- The floor of a grapple's frame: it ties two side walls together and keeps rubble off the cylinder above.
- Datum: middle of the frame, x toward the pivots, y across; the floor's upper face is 38 mm below the pivots.
- Side walls: 8 mm thick, outer faces at y ±90, lower edges 236 mm long.
- A moving link passes through this level at the −x end, between the two levers that hold its pin. Link, levers, pin and nut sweep y −2 to 64 and come inward to x −37.
- Other swinging plates stay beyond x ±139.
- Load: 5 kN of rubble pressed up from below, spread out.
- Wet soil, stones.
- 200 a year.

A flat sheet does this job if the link can get through. I use 5 mm S355, laser-cut to 230 × 190 mm. The width leaves a 5 mm ledge outside each wall for a fillet weld, and the length stays 24 mm clear of the other swinging plates.

The notch opens at the −x end and runs in to x −28, between y −6 and 68. That leaves about 4 mm on each side of the link's pin and nut, and 9 mm ahead of the link. It is an open notch rather than a closed window, so stones can fall out at the end. The inner corners have a 10 mm radius, which avoids a sharp start for cracks.

If the 143 mm of full-width floor carries all 5 kN over the 164 mm between the walls, the stress is 5,000 × 164 / 8 / 596 = 172 MPa, about half of yield.

CAD program (OpenSCAD, mm):

```openscad
// Frame bottom. z = 0 is its underside, 43 mm below the pivots.

$fn = 96;

corner_r = 3;
bottom_l = 230;
bottom_w = 190;
bottom_t = 5;

// way for the link
notch_x = -28;
notch_y = [-6, 68];
notch_r = 10;

// Low corner at the origin
module rounded_rectangle(l, w, r) {
    translate([r, r])
        offset(r = r)
            square([l - 2 * r, w - 2 * r]);
}

linear_extrude(height = bottom_t)
    difference() {
        translate([-bottom_l / 2, -bottom_w / 2])
            rounded_rectangle(bottom_l, bottom_w, corner_r);
        translate([notch_x - bottom_l, notch_y[0]])
            rounded_rectangle(bottom_l, notch_y[1] - notch_y[0], notch_r);
    }
```
